At the end of a drone's spray lance, a valve feeds a motor that spins a droplet disc. This is one half of the housing that holds them; the other half closes on the upright middle plane. x runs along the rod from the lance's hinge, y is up from the rod's axis.

- Rod: 25 mm, ends at x = 462, with a 5 mm hole in this half's side at x = 440.
- Valve: 30 mm wide, x = 530 to 566, y = -27 to 7, with 4.1 mm cross holes at (537, -11) and (559, -9).
- Motor: upright at x = 636, 34 mm round, with a 29.8 mm neck from y = -45.6 to -49 above a wider flange. An M3 thread faces this half at y = -38.
- A 12 mm hose joins valve and motor at y = -21.
- The other half takes 2.9 mm tapping screws at (494, 24), (494, -21) and (606, 10).
- Masses: motor 0.34 kg, valve 0.09 kg. Motor torque: 0.45 N m at most.
- 40,000 a year.

Split down the middle, the housing lets valve, hose and motor be laid in as one joined set and then closed. Each half is a tray, 22 mm deep and 25 mm at the motor, that leaves the mould in one direction. Glass-filled nylon with a 2.2 mm wall resists the chemicals and is stiff enough for under half a kilogram of contents.

The motor hangs by its neck. The floor's edge is 2.7 to 3 mm thick and bored 30 mm, and it sits in the 3.4 mm groove above the flange. That alone would let the motor spin, so a seat for an M3 screw into its side takes the 0.45 N m.

A half-round socket 35 mm long, from x = 415 to 450, holds the rod, whose last 12 mm stand free inside the tray. A 4.8 mm peg enters the rod's hole, so the head can neither turn nor slide off. Two stepped pegs reach 4 mm into the valve and locate it.

Three bosses with 2.4 mm holes take the tapping screws from the other half.

CAD program (CadQuery, mm):

```python
"""Head frame."""

from math import radians, tan
import cadquery as cq

LANCE_L = 636
ROD_D = 25
ROD_X = (40, 462)
HEAD_X, HEAD_W, HEAD_PEG_X, HEAD_SCREWS = 415, 44, 440, [(494, 24), (494, -21), (606, 10)]
HEAD_OUTLINE = [(448, -20), (448, 20), (486, 37), (560, 33), (660, 6), (660, -34), (478, -32)]
VALVE_PEGS = [(537, -11), (559, -9)]
RING_TOP = -49
ATOMIZER_R = 17
ATOMIZER_SCREW_Z = -38
ATOMIZER_SEAT = 19.5
SHELL_WALL = 2.2
X, Y, Z = cq.Vector(1, 0, 0), cq.Vector(0, 1, 0), cq.Vector(0, 0, 1)


def peg(at, way, length, d, draft=0):
    at = cq.Vector(*at)
    if draft:
        tip = d / 2 - length * tan(radians(draft))
        return cq.Workplane(obj=cq.Solid.makeCone(d / 2, tip, length, at, way))
    return cq.Workplane(obj=cq.Solid.makeCylinder(d / 2, length, at, way))


def turned(profile, plane):
    """A solid of revolution about a plane's y axis, from (radius, height) points."""
    return cq.Workplane(plane).polyline(profile).close().revolve(360, (0, 0, 0), (0, 1, 0))


def head_skin(inset):
    outline = cq.Wire.makePolygon([cq.Vector(x, y, 0) for x, y in HEAD_OUTLINE], close=True)
    outline = outline.fillet2D(14, outline.Vertices())
    if inset:
        outline = outline.offset2D(-inset)[0]
    skin = (
        cq.Workplane("XY")
        .newObject([outline])
        .toPending()
        .extrude(HEAD_W / 2 - inset, taper=3)
        .faces(">Z")
        .edges()
        .fillet(11 - inset)
    )
    ring = turned(
        [(0, RING_TOP), (25 - inset, RING_TOP + 0.5), (25 - inset, -14), (12, -2 - inset), (0, -1 - inset)],
        cq.Plane(origin=(LANCE_L, 0, 0), xDir=(0, 0, -1), normal=(1, 0, 0)),
    )
    ring = ring.edges(cq.selectors.NearestToPointSelector((LANCE_L, -14, 0))).fillet(4)
    return skin.union(ring)


# The room in a half shell, and the seats of the rod and of the atomizer's neck and body
room = head_skin(SHELL_WALL).intersect(
    cq.Workplane("XY")
    .polyline([(440, RING_TOP + 3), (700, RING_TOP + 3), (700, 60), (440, 60)])
    .close()
    .extrude(30, taper=1)
)
rod_seat = peg((HEAD_X - 5, 0, 0), X, ROD_X[1] - HEAD_X + 6, ROD_D)
neck_seat = peg((LANCE_L, RING_TOP - 1, 0), Y, 6, 30)
body_seat = peg((LANCE_L, ATOMIZER_SCREW_Z - 6, 0), Y, 12, 2 * ATOMIZER_R)

rod_sleeve = turned(
    [(0, HEAD_X - 0.5), (15.5, HEAD_X), (16.5, 450), (15.5, ROD_X[1]), (0, ROD_X[1] + 0.5)],
    cq.Plane(origin=(0, 0, 0), xDir=(0, 0, -1), normal=(0, -1, 0)),
)
half_space = cq.Workplane("XY", origin=(540, 0, 0)).box(400, 200, 60, centered=(True, True, False))

part = (
    head_skin(0)
    .union(rod_sleeve)
    .intersect(half_space)
    .cut(room)
    .cut(rod_seat)
    .cut(neck_seat)
    .cut(body_seat)
)

# Screw posts, ending inside the skin
inner = head_skin(1)
for x, y in HEAD_SCREWS:
    part = part.union(peg((x, y, 0), Z, HEAD_W, 5.8, -0.7).intersect(inner))

atomizer_post = peg((LANCE_L, ATOMIZER_SCREW_Z, ATOMIZER_R - 2), Z, 10, 10, -1)
part = part.union(atomizer_post.intersect(inner).cut(body_seat))
part = part.cut(peg((LANCE_L, ATOMIZER_SCREW_Z, ATOMIZER_SEAT), Z, 6, 6.2, -1))
part = part.cut(peg((LANCE_L, ATOMIZER_SCREW_Z, ATOMIZER_SEAT), -Z, 3, 3.4, 1))

for x, y in VALVE_PEGS:
    part = part.union(
        turned(
            [(0, 11), (1.9, 11), (2, 15), (2.6, 15), (2.7, HEAD_W / 2 - 1), (0, HEAD_W / 2 - 1)],
            cq.Plane(origin=(x, y, 0), xDir=(1, 0, 0), normal=(0, -1, 0)),
        )
    )

for x, y in HEAD_SCREWS:
    part = part.cut(peg((x, y, 0), Z, 14, 2.4, 0.6))
part = part.union(peg((HEAD_PEG_X, 0, ROD_D / 2 + 1), -Z, 3, 4.8, 1))

result = part.mirror("XY")
```
